A toy car's battery box needs its main half, 40,000 a year, to hold three AA cells (up to 14.5 x 50.5) side by side in alternating directions, with 0.2 mm contact clips hooked over something solid at both ends and springs 6 long at the minus ends pushing with up to 6.8 N each; a reversed cell, whose flat end is 7 across where the plus pip is 5.5 across and 1 high, must not connect. The box hangs between frames 50 apart by their 8 mm holes, 10 ahead of and 10 behind its middle. From that middle, a 45 x 18.5 circuit board is centred 33.4 behind, with screws at 19 to each side and 27.8 behind, two 9 mm sockets at 15 and 36.8, and an infrared eye of 5 x 7 at 7 to the car's right and 28, all facing out through the floor, which is uppermost in the car, while an M2 cover screw sits 41.3 ahead. Two 8 mm holes in the front end, 10 to each side of the middle, take the kit's pegs.

Three cells at a pitch of 15.2 need about 45 mm, so a tray 49.6 wide with 1.5 walls fits between the frames. Two hollow studs on each side plug into their holes.

Two bulkheads, 1.6 thick, stand across the tray. The clips hook over their rounded tops, and each bulkhead takes the push of all three cells, 3 x 6.8 = 20 N. Saddles carry the cells between them. Beside each plus contact, two ribs 6.5 apart stand 0.5 proud of it: the pip passes and touches, the flat end is stopped. Plus and minus signs are sunk in the floor.

Posts and ribs carry the board, whose screws come in through the floor. The sockets have round openings, and the eye lies in a shallow dish that widens its view. A boss takes a brass insert for the cover's screw, since that is undone at every change of cells.

ABS, injection moulded, is drawn at the seam, with side cores for the studs and the two peg holes in the front end.

The model, in CadQuery:

```python
"""Battery tray, about the box's middle, with its floor down. x: to the car's right, y: to its rear. In the car it hangs floor up."""

import math
import cadquery as cq

PITCH = 10
HALF = PITCH / 2
HOLE = 8
PEG_GRIP = 0.02
MOUTH = HOLE + 0.04  # holes narrow from their mouths by the draft, and pegs and studs with them; the moulds are trimmed to hold all three to 0.01, as a kit needs
RING, RING_AT, RING_RAMP, GROOVE_FLAT = 0.04, 2.5, 0.5, 0.3  # a ring in each peg hole, this far from its mouth, sits in a groove of the peg
PLAY = 0.2  # of running fits
LEAD = 0.3  # lead-in chamfers
DRAFT, ROUND_DRAFT, HOLE_DRAFT = 0.55, 0.75, 1
WALL = 1.5
STUD_H, STUD_BORE = 4.8, 5.6
FRAME_X = 30
RELIEF = 0.3
SCREW_HEAD = 4.2
HEAD_BOSS_R = 3.3
RIB = 1.2
TRAY_HALF = 24.8
TRAY_LONG = 44.8
TRAY_TOP = 6
TRAY_CORNER = 4
CELL_D = 14.3
CELL_L = 50.3
CELL_PITCH = 15.2
KEY_GAP, KEY_H = 6.5, 0.6  # ribs beside each plus contact pass an LR6's pip (5.5 across, 1 high) and stop its flat end (7 across)
COIL_FITTED = 6
BULK_T, BULK_TOP, BULK_HALF, BULK_FRONT = 1.6, 5.5, 21.1, -36.3
STRIP = 0.2
STRIP_R = 0.6
BOARD_Y = 33.4
BOARD_Z = -0.6
SCREW_HOLE = 2.4
BOARD_SCREWS = [(-19, -5.6), (19, -5.6)]
SOCKETS = [(-15, 3.4), (15, 3.4)]
EYE_AT = (7, 0.4)
SOCKET_D = 9
EYE_BODY = (5, 6.95, 2.8)
EYE_BEND, EYE_DISH, EYE_SUNK = 2.2, 9.6, 0.5  # the legs are bent square this far from the body, which lies flush in a round dish
COVER_SCREW = (0, -41.3)
CAPTIVE_THREAD = 3
INSERT_D, INSERT_L, INSERT_SUNK = 3, 4, CAPTIVE_THREAD + 0.4  # undone, the screw's thread turns free between insert and cover
SIDES = (1, -1)


def sin(angle):
    return math.sin(math.radians(angle))


def facing(origin, way):
    """A place whose z points the given way."""
    return cq.Plane(origin, normal=way).location


def turned(*profile):
    """A body of revolution about z, from (radius, z) points."""
    return cq.Workplane("XZ").polyline(profile).close().revolve(360, (0, 0, 0), (0, 1, 0))


def block(x0, x1, y0, y1, z0, z1, taper=0):
    """A rib or pad that rises from z0 to z1 and narrows by its draft."""
    base = cq.Plane(((x0 + x1) / 2, (y0 + y1) / 2, z0), (1, 0, 0), (0, 0, math.copysign(1, z1 - z0)))
    return cq.Workplane(base).rect(abs(x1 - x0), abs(y1 - y0)).extrude(abs(z1 - z0), taper=taper)


def boss(radius, z0, z1):
    """A drafted round boss, or the pin of a cored hole: the radius holds at z1, and grows toward z0."""
    return turned((0, z0), (radius + abs(z1 - z0) * sin(ROUND_DRAFT), z0), (radius, z1), (0, z1))


def put(feature, *places):
    """Copies of a feature, one at each place."""
    return cq.Workplane("XY").pushPoints(places).eachpoint(lambda place: feature.val().moved(place))


def hole_r(depth, diameter=MOUTH):
    return diameter / 2 - depth * sin(HOLE_DRAFT)


def peg_r(height):
    return hole_r(height) + PEG_GRIP / 2


def ring(radius, flat=0):
    """The (radius, z) points of a hole's ring, or with a flat of the groove for it; radius gives the plain face's at each z."""
    crest = [(radius(RING_AT) - RING, z) for z in sorted({RING_AT - flat, RING_AT + flat})]
    start, end = RING_AT - flat - RING_RAMP, RING_AT + flat + RING_RAMP
    return [(radius(start), start), *crest, (radius(end), end)]


def flipped(points):
    return [(r, -z) for r, z in points[::-1]]


def end_hole(depth):
    wall = [(hole_r(LEAD), LEAD), *ring(hole_r), (hole_r(depth), depth)]
    return turned(*flipped([(0, -0.1), (MOUTH / 2 + LEAD + 0.1, -0.1), *wall, (0, depth)]))


def stud(root=0.3):
    r = peg_r(STUD_H - LEAD)
    return turned(
        (0, -root),
        (peg_r(-root), -root),
        *ring(peg_r, GROOVE_FLAT),
        (r, STUD_H - LEAD),
        (r - LEAD, STUD_H),
        (STUD_BORE / 2, STUD_H),
        (hole_r(STUD_H, STUD_BORE), 0.1),
        (0, 0.1),
    )


def screw_way(seat, outside, hole=SCREW_HOLE):
    """Clearance hole from z = 0 to the head's seat, and the counterbore from there outward."""
    r, head = hole / 2, SCREW_HEAD / 2 + 0.15
    return turned((0, 0), (r, 0), (r + abs(seat) * sin(DRAFT), seat), (head, seat), (head + abs(outside - seat) * sin(DRAFT), outside), (0, outside))


TRAY_FLOOR = WALL - PITCH
CELL_Z = TRAY_FLOOR + CELL_D / 2
CONTACT_FACE = BULK_T / 2 + STRIP
BULK_REAR = BULK_FRONT + 2 * CONTACT_FACE + COIL_FITTED + CELL_L
BAYS = [(-CELL_PITCH, 1), (0, -1), (CELL_PITCH, 1)]  # x, and the way along y from minus to plus
SADDLES = (BULK_FRONT + 15, BULK_REAR - 15)


def on_board(points):
    return [(x, BOARD_Y + y) for x, y in points]


def tray_body(inset):
    """The part of the battery box under its seam."""
    outline = (
        cq.Sketch()
        .rect(2 * (TRAY_HALF - inset), 2 * (TRAY_LONG - inset))
        .vertices()
        .fillet(TRAY_CORNER - inset)
    )
    return (
        cq.Workplane(cq.Plane((0, 0, TRAY_TOP), (1, 0, 0), (0, 0, -1)))
        .placeSketch(outline)
        .extrude(PITCH + TRAY_TOP - inset, taper=DRAFT)
        .faces("<Z")
        .edges()
        .fillet(2 - inset)
    )


root, front = TRAY_FLOOR - 0.5, -TRAY_LONG
bulkhead = (
    block(-BULK_HALF, BULK_HALF, -BULK_T / 2 - 0.15, BULK_T / 2 + 0.15, root, BULK_TOP, DRAFT)
    .faces(">Z")
    .edges("|X")
    .fillet(STRIP_R + 0.05)
)
cells = (
    cq.Workplane("XZ", origin=(0, 0, CELL_Z))
    .pushPoints([(x, 0) for x, _ in BAYS])
    .circle(CELL_D / 2 + 0.1)
    .extrude(PITCH / 2, both=True)
)
saddle = block(-BULK_HALF + 0.6, BULK_HALF - 0.6, -0.65, 0.65, root, CELL_Z - 2, DRAFT).cut(cells)

tray = (
    tray_body(0)
    .cut(tray_body(WALL))
    .union(put(bulkhead, (0, BULK_FRONT), (0, BULK_REAR)))
    .union(put(saddle, *[(0, y) for y in SADDLES]))
)
for x, way in BAYS:  # the ribs that keep a reversed cell off the plus contact, and the signs in the floor
    minus, plus = (BULK_FRONT, BULK_REAR)[::way]
    for side in SIDES:
        tray = tray.union(block(x + side * (KEY_GAP / 2 - 0.07), x + side * (KEY_GAP / 2 + RIB), plus, plus - way * (CONTACT_FACE + KEY_H + 0.07), root, BULK_TOP - 1, DRAFT))
    dash = block(-2.5, 2.5, -0.5, 0.5, TRAY_FLOOR, TRAY_FLOOR - RELIEF)
    tray = tray.cut(put(dash, (x, minus + way * PITCH), (x, plus - way * PITCH)))
    tray = tray.cut(put(dash, cq.Location((x, plus - way * PITCH, 0), (0, 0, 1), 90)))
for side in SIDES:  # peg holes in the front end, cored out from below
    tray = tray.union(block(side * 4.8, side * 15.2, front + 1, front + 6, root, HALF + 0.2, DRAFT))
    tray = tray.cut(block(side * 6.2, side * 13.8, front + WALL, front + 4.6, -PITCH, -HALF - 0.2, 2))

tray = (
    tray.union(put(boss(INSERT_D / 2 + RIB, root, TRAY_TOP), COVER_SCREW))
    .union(put(boss(HEAD_BOSS_R - 0.1, root, BOARD_Z), *on_board(BOARD_SCREWS)))
    .union(put(block(-0.7, 0.7, -1.2, 2, root, BOARD_Z, DRAFT), *[(x, TRAY_LONG - 2.5) for x in (-20, -9, 9, 20)]))  # under the board's rear edge
    .union(put(stud(0.8), *[facing((side * (FRAME_X - HALF), y, 0), (side, 0, 0)) for side in SIDES for y in (-PITCH, PITCH)]))
    .cut(put(end_hole(HALF), *[facing((side * PITCH, front, 0), (0, -1, 0)) for side in SIDES]))
)

r, seat = INSERT_D / 2, TRAY_TOP - INSERT_SUNK
insert_hole = turned(
    (0, TRAY_TOP),
    (r + 0.25, TRAY_TOP),
    (r + 0.2, seat + 0.2),
    (r, seat),
    (r, seat - INSERT_L),
    (r - 0.2, seat - INSERT_L),
    (r - 0.3, TRAY_FLOOR),
    (0, TRAY_FLOOR),
)
width, length, _ = EYE_BODY
eye = on_board([(EYE_AT[0], EYE_AT[1] - EYE_BEND - length / 2)])
eye_hole = block(-width / 2 - PLAY, width / 2 + PLAY, -length / 2 - PLAY, length / 2 + PLAY, -PITCH, TRAY_FLOOR)
eye_dish = turned((0, -PITCH), (EYE_DISH / 2 + EYE_SUNK, -PITCH), (EYE_DISH / 2, EYE_SUNK - PITCH), (0, EYE_SUNK - PITCH))
tray = (
    tray.cut(put(insert_hole, COVER_SCREW))
    .cut(put(boss(SOCKET_D / 2 + 0.15, -PITCH, TRAY_FLOOR), *on_board(SOCKETS)))
    .cut(put(eye_hole, *eye))
    .cut(put(eye_dish, *eye))
    .cut(put(screw_way(-WALL, -PITCH - BOARD_Z), *[(x, y, BOARD_Z) for x, y in on_board(BOARD_SCREWS)]))
)

result = tray
```
